Two knurled standoffs, 4 mm in diameter and 32 mm apart, hang from the main plate of a small quadcopter, each by its own screw. The floor plate is screwed to their lower ends once this part has been pushed on from below. One piece between the standoffs must hold the radio's T antenna and carry the radio receiver, so that the two can be plugged together on the bench and go in as a unit. The floor plate must come off later without disturbing them.

The antenna lies parallel to the line of the standoffs, 6 mm ahead of it and 3.5 mm above the floor plate. Its soft middle body is 4.4 mm in diameter and 32 mm long; thin whips run on to about 82 mm each side. The receiver is 11 x 18 x 3 mm and lies flat, its middle 14 mm behind the standoffs. A circuit board 9 mm above the floor plate limits the height. The antenna weighs 3.4 g and the receiver 0.6 g; motor vibration is the main load. Make 200 a year, for dry weather.

With only a few grams to hold, this is a matter of grips. Powder-printed PA12 gives springy jaws and thin trays in one piece, without tooling.

Two sleeves, 5 mm high and 3.9 mm in bore, press 0.1 mm tight over the knurls. The clip therefore hangs on the standoffs by itself, and the floor plate can be taken away. Printed straight to 3.9 mm, though, the sleeves might come out loose, for powder printing strays by about 0.2 mm, twice the grip. The bores are therefore printed at 3.5 mm, as the model below has them, and reamed to 3.9 mm; even one that comes out at 3.7 mm leaves the reamer 0.2 mm to cut. A lead-in at the upper end of each bore eases the fit. A bar 3 mm high joins the sleeves.

Each sleeve carries a jaw 3.5 mm wide, set 14 mm from the middle so that it bites on the antenna's soft body and not on a whip. The jaw's bore is 4.2 mm, and its mouth narrows to 3.8 mm; the 4.4 mm body is pushed in from above and gives enough to snap past. Behind the bar runs a tray 11 mm wide and 1 mm thick, as long as the receiver needs. Double-sided tape holds the receiver on it, and peels off for a repair.

The part in build123d (millimetres):

```python
"""Antenna clip. Two sleeves on the front standoffs, each with a jaw that the T antenna snaps into from above."""

from build123d import *

PLATE_T = 1.5
BELLY_Z = 10.5
STANDOFF_Z = BELLY_Z + PLATE_T
FRONT_POST = (16, -47)
SLEEVE_R, SLEEVE_BORE, SLEEVE_LEAD_IN = 3.4, 3.9, 0.4
SLEEVE_PRINTED = 3.5  # the bores are reamed to SLEEVE_BORE after printing
WHIP_Y = -53
WHIP_Z = 15.5
WHIP_D = 4.4
CLIP_X = 14
CLIP_W = 3.5
CLIP_SLEEVE_H = 5
RECEIVER_Y, RECEIVER_W, RECEIVER_L, TRAY_T = -33, 11, 18, 1
LOW = (Align.CENTER, Align.CENTER, Align.MIN)


def rounded(corners):
    """A face through corners (x, y) or (x, y, radius)."""
    with BuildSketch() as face:
        points = [c[:2] for c in corners]
        area = sum(a[0] * b[1] - a[1] * b[0] for a, b in zip(points, points[1:] + points[:1]))
        Polygon(*(points if area > 0 else points[::-1]), align=None)
        for x, y, *radius in corners:
            if radius:
                fillet(face.vertices().sort_by_distance((x, y, 0))[0], radius[0])
    return face.sketch


def symmetric(half):
    return rounded(half + [(-c[0], *c[1:]) for c in reversed(half)])


def turned(profile):
    """A solid of revolution about z, from (radius, z) corners."""
    with BuildPart() as part:
        with BuildSketch(Plane.XZ):
            add(rounded(profile))
        revolve(axis=Axis.Z)
    return part.part


def sleeve_bore(height):
    """A bore as printed. Once reamed, it is pressed 0.1 tight over a standoff's knurl, with a lead-in at its upper end."""
    r, rim = SLEEVE_PRINTED / 2, SLEEVE_BORE / 2 + SLEEVE_LEAD_IN
    return turned([(0, 0), (r, 0), (r, height - (rim - r)), (rim, height), (0, height)])


centre, bore, jaw = (WHIP_Y - FRONT_POST[1], WHIP_Z - STANDOFF_Z), WHIP_D / 2 - 0.1, WHIP_D / 2 + 1.4
mouth = WHIP_D / 2 - 0.3  # the antenna's soft sleeve gives
with BuildPart() as clip:
    with BuildSketch(Plane.YZ.offset(CLIP_X - CLIP_W / 2)):
        with Locations(centre):
            Circle(jaw)
        add(rounded([(centre[0] - 2.2, 0), (centre[0] - jaw + 0.3, 2), (0, 2), (0, 0)]))
        add(rounded([(-12, 0), (2, 0), (2, centre[1] + 2.4), (-12, centre[1] + 2.4)]), mode=Mode.INTERSECT)
        with Locations(centre):
            Circle(bore, mode=Mode.SUBTRACT)
            add(symmetric([(mouth, 0), (mouth, 1.4), (mouth + 0.7, 3)]), mode=Mode.SUBTRACT)
    extrude(amount=CLIP_W)
    with Locations((FRONT_POST[0], 0, 0)):
        Cylinder(SLEEVE_R, CLIP_SLEEVE_H, align=LOW)
    with Locations((0, SLEEVE_R - 0.1, 0)):  # tie bar
        Box(FRONT_POST[0], 5.4, 3, align=(Align.MIN, Align.MAX, Align.MIN))
    # the radio receiver rides on this tray, so that it and its antenna are plugged together on the bench
    Box(RECEIVER_W / 2, RECEIVER_Y + RECEIVER_L / 2 - FRONT_POST[1], TRAY_T, align=Align.MIN)
    with Locations((FRONT_POST[0], 0, 0)):
        add(sleeve_bore(CLIP_SLEEVE_H), mode=Mode.SUBTRACT)
    mirror(about=Plane.YZ)

result = clip.part
```
